- One of two crossed guards over the flight board of a 900 g multirotor. The craft may land upside down on them with 45 N, which may fall on this one alone.
- Datum: centre of the deck's top face. The guard stands upright over the board's diagonal.
- Flight board: 50 mm square, up to 15 mm above the deck; its plugs stay in reach from the sides.
- Deck: 1.6 mm thick, with a mortise 1.9 mm wide for each foot, from 37.4 to 45.6 mm radius.
- At each foot a 1.6 mm clip slides outwards along the deck. Its fork closes at 41 mm radius, and it must keep the foot from lifting.
- The second guard, also 1.6 mm thick, crosses at 90° over the centre and is lowered on from above. Both tops end level.
- Top no more than 65 mm above the deck.
- 3,000 a year.

A half circle of 1.6 mm FR4, cut by a board shop's router, guards the board and leaves its sides open. The inside radius is 39.5 mm, against 35.4 mm to the board's corners. The band is 7.5 mm wide and tops out 48.6 mm above the deck.

The crown is slotted from above by 3.9 mm, so the second guard can drop in. That leaves 3.6 mm. At 45 N the bending is about 0.18 × 45 × 43 = 350 N mm, or 101 MPa.

Each foot goes through the deck, and a shoulder outside it stands on the top face. A notch at deck level, open towards the centre, takes the clip; the toe below the notch is then trapped under it. The foot's ends are chamfered by 0.5 mm to find the mortise, and the shoulder's corner is relieved for the 1 mm cutter.

The model, in CadQuery:

```python
"""Lower hoop, drawn lying flat, with y up. The origin is the arch's centre, 1.6 above the deck's top face; the plate's middle is at z = 0.8."""

import math
import cadquery as cq

PLATE = 1.6
PLAY = 0.15  # on each side of a plate on edge, which may be 10% over, in a slot that is routed 0.1 under
SLOT = PLATE + 2 * PLAY
CUTTER = 1.0  # smallest router bit, which relieves the corners of joints
LEAD_IN = 0.5
HOOP_OUTER_R, HOOP_INNER_R = 47, 39.5
HOOP_MID_R = (HOOP_OUTER_R + HOOP_INNER_R) / 2
HOOP_FOOT = 5.5  # below the arch, through clip and deck
HOOP_TOE_R, HOOP_HEEL_R = 38, 45  # the foot in the deck's mortise: its toe lies under the clip, and outside its heel the hoop stands on the deck
HOOP_CATCH_R = 41  # where the clip's fork and the foot's notch end
CATCH_BITE = math.sqrt(SLOT**2 - PLATE**2) / 2  # how far a plate's corners enter the round end of a slot

half = SLOT / 2
notch_x = HOOP_CATCH_R - CATCH_BITE  # centre of the notch's round end
notch_top, notch_bottom = PLAY, -PLATE - PLAY
lip_y = notch_top + LEAD_IN
slot_floor = HOOP_MID_R - PLAY
diagonal = math.sqrt(0.5)

# A half circle, halved at the crown. Each foot has a shoulder that stands on the deck, and a notch for its clip.
half_hoop = (
    cq.Workplane("XY")
    .moveTo(0, HOOP_INNER_R)
    .threePointArc(
        (HOOP_INNER_R * diagonal, HOOP_INNER_R * diagonal),
        (math.sqrt(HOOP_INNER_R**2 - lip_y**2), lip_y),
    )
    # notch
    .lineTo(HOOP_INNER_R + LEAD_IN, notch_top)
    .lineTo(notch_x, notch_top)
    .threePointArc((notch_x + half, -PLATE / 2), (notch_x, notch_bottom))
    .lineTo(HOOP_TOE_R + LEAD_IN, notch_bottom)
    # foot
    .lineTo(HOOP_TOE_R, notch_bottom - LEAD_IN)
    .lineTo(HOOP_TOE_R, -HOOP_FOOT + LEAD_IN)
    .lineTo(HOOP_TOE_R + LEAD_IN, -HOOP_FOOT)
    .lineTo(HOOP_HEEL_R - LEAD_IN, -HOOP_FOOT)
    .lineTo(HOOP_HEEL_R, -HOOP_FOOT + LEAD_IN)
    .lineTo(HOOP_HEEL_R, -PLATE - CUTTER)
    .threePointArc((HOOP_HEEL_R - CUTTER / 2, -PLATE - CUTTER / 2), (HOOP_HEEL_R, -PLATE))
    # shoulder
    .lineTo(HOOP_OUTER_R, -PLATE)
    .lineTo(HOOP_OUTER_R, 0)
    .threePointArc((HOOP_OUTER_R * diagonal, HOOP_OUTER_R * diagonal), (0, HOOP_OUTER_R))
    .close()
    .extrude(PLATE)
)

# A slot for a crossing plate, with a relieved floor and a flared mouth.
half_slot = (
    cq.Workplane("XY")
    .moveTo(0, slot_floor)
    .lineTo(half, slot_floor)
    .threePointArc((half + CUTTER / 2, slot_floor + CUTTER / 2), (half, slot_floor + CUTTER))
    .lineTo(half, HOOP_OUTER_R - LEAD_IN)
    .lineTo(half + LEAD_IN, HOOP_OUTER_R)
    .lineTo(half + LEAD_IN, HOOP_OUTER_R + PLATE)
    .lineTo(0, HOOP_OUTER_R + PLATE)
    .close()
    .extrude(PLATE)
)

result = half_hoop.cut(half_slot).mirror("YZ", union=True)
```
